Hollow spindle of a hand-turned dividing fixture. It seats a 5C collet. Distances run from the housing's front face, where it takes rearward thrust.

- Housing bore 45.00 mm, 100 mm long; it turns and slides there with 0.01 to 0.04 mm of play.
- Collet: body 31.75 mm, head 37.3 mm, 10° a side; the cone's large end is 31 mm ahead.
- Collet key: M4 x 0.5 screw, 20 mm back, tip at radius 14.4 mm. Its 90° head, 6 mm across, begins at radius 20.7 mm.
- Index disc: bore 46.00 mm, 4.5 to 10.5 mm ahead, no play allowed.
- Locknut M45 x 1.5, 8 mm thick, ahead of the disc.
- Draw tube, 36 mm, enters from the rear to 33 mm back. Its hub bears on the tail, 162 mm back.
- Loads: 1.7 kN collet pull, 10 N m, 300 N across the nose.
- Grit, hand oiling. 3,000 a year.

Nearly every surface here is a fit that slides or grips, so wear decides the material. 16MnCr5 is turned from tube, case-hardened and ground on its fits. Stress is low: the pull puts 1,700 / 542 = 3 MPa on the rear tube section.

The journal is 44.97 mm, for 0.03 mm of play. A 58 mm shoulder, 4.5 mm thick, takes the thrust on one face and the disc on the other. The disc's seat is 46.04 mm, a press fit, with a tapered lead. It is 5 mm long under a 6 mm disc, so the nut clamps the disc and not the seat.

Ahead of the thread the nose drops to 41 mm so that the nut passes over it. Inside, a 31.78 mm guide leads to the cone, and a 36.5 mm bore behind it clears the draw tube. The key's hole is countersunk to 7.5 mm, which sinks its head below the journal. Grooves at the journal's shoulder and behind the thread give wheel and threading tool their run-out.

The model, in CadQuery:

```python
"""Spindle."""

from math import radians, tan
import cadquery as cq

FIT = 0.03  # play of the close fits: taken off the journal, added to the collet's guide
EDGE = 0.5  # chamfer on turned edges
ROOT_R = 0.5  # inside corners of hardened pieces
BORE_D = 45
COLLET_D = 31.75
COLLET_HEAD_D = 37.3
COLLET_ANGLE = 10
GUIDE_D = COLLET_D + FIT  # a full-size collet slides in it
CONE_L = (COLLET_HEAD_D - GUIDE_D) / 2 / tan(radians(COLLET_ANGLE))
NOSE_Z, NOSE_D, TAIL_Z, SPINDLE_EDGE = -31, 41, 162, 0.8
JOURNAL_D = BORE_D - FIT
SHOULDER_D, SHOULDER_T, DISC_BORE, SEAT_L = 58, 4.5, 46, 5
SEAT_GRIP, SEAT_LEAD, SEAT_LEAD_D = 0.04, 0.7, 45.6  # a press fit, H7/s6: it centres and drives the disc without play
NUT_THREAD_D = 45
NUT_THREAD_Z = -18.5
RELIEF_W, THREAD_RELIEF_D, GRIND_RELIEF_D = 2.5, 42.5, 44.2
GUIDE_END_Z, TUBE_BORE_D = 27, 36.5
KEY_Z = 20
KEY_SINK_D = 7.5
KEY_THREAD_D = 4
SEAT_Z, SEAT_D = -SHOULDER_T - SEAT_L, DISC_BORE + SEAT_GRIP


def ring_edge(part, d, z):
    """The circular edge of that diameter at that height."""
    return part.edges("%CIRCLE").filter(lambda edge: abs(edge.radius() - d / 2) < 0.01 and abs(edge.Center().z - z) < 0.01)


def turned(*outline):
    """A solid of revolution about z from (diameter, z) corners; a third number chamfers that corner."""
    points = []
    for i, (d, z, *edge) in enumerate(outline):
        corner = cq.Vector(d / 2, z)
        if edge:
            for near_d, near_z, *_ in (outline[i - 1], outline[(i + 1) % len(outline)]):
                along = (cq.Vector(near_d / 2, near_z) - corner).normalized()
                points.append(corner + along * edge[0])
        else:
            points.append(corner)
    return cq.Workplane("XZ").polyline(points).close().revolve(360, (0, 0, 0), (0, 1, 0))


spindle = turned((NOSE_D, NOSE_Z, SPINDLE_EDGE), (NOSE_D, NUT_THREAD_Z - (NUT_THREAD_D - NOSE_D) / 2), (NUT_THREAD_D, NUT_THREAD_Z),
                 (NUT_THREAD_D, SEAT_Z), (SEAT_LEAD_D, SEAT_Z), (SEAT_D, SEAT_Z + SEAT_LEAD), (SEAT_D, -SHOULDER_T),
                 (SHOULDER_D, -SHOULDER_T, EDGE), (SHOULDER_D, 0, EDGE), (JOURNAL_D, 0, SPINDLE_EDGE), (JOURNAL_D, TAIL_Z, SPINDLE_EDGE),
                 (TUBE_BORE_D, TAIL_Z, EDGE), (TUBE_BORE_D, GUIDE_END_Z),
                 (GUIDE_D, GUIDE_END_Z), (GUIDE_D, NOSE_Z + CONE_L), (COLLET_HEAD_D, NOSE_Z))  # the last three: 5C seat
spindle = ring_edge(spindle, SEAT_D, -SHOULDER_T).fillet(ROOT_R)
for d, z in ((THREAD_RELIEF_D, SEAT_Z - RELIEF_W / 2), (GRIND_RELIEF_D, RELIEF_W / 2)):
    spindle = spindle.cut(cq.Workplane(obj=cq.Solid.makeTorus((d + RELIEF_W) / 2, RELIEF_W / 2, cq.Vector(0, 0, z), cq.Vector(0, 0, 1))))
spindle = (
    spindle.copyWorkplane(cq.Workplane("YZ", origin=(JOURNAL_D / 2, 0, 0)))
    .pushPoints([(0, KEY_Z)])
    .cskHole(KEY_THREAD_D, KEY_SINK_D, 90, depth=JOURNAL_D / 2)
)

result = spindle
```
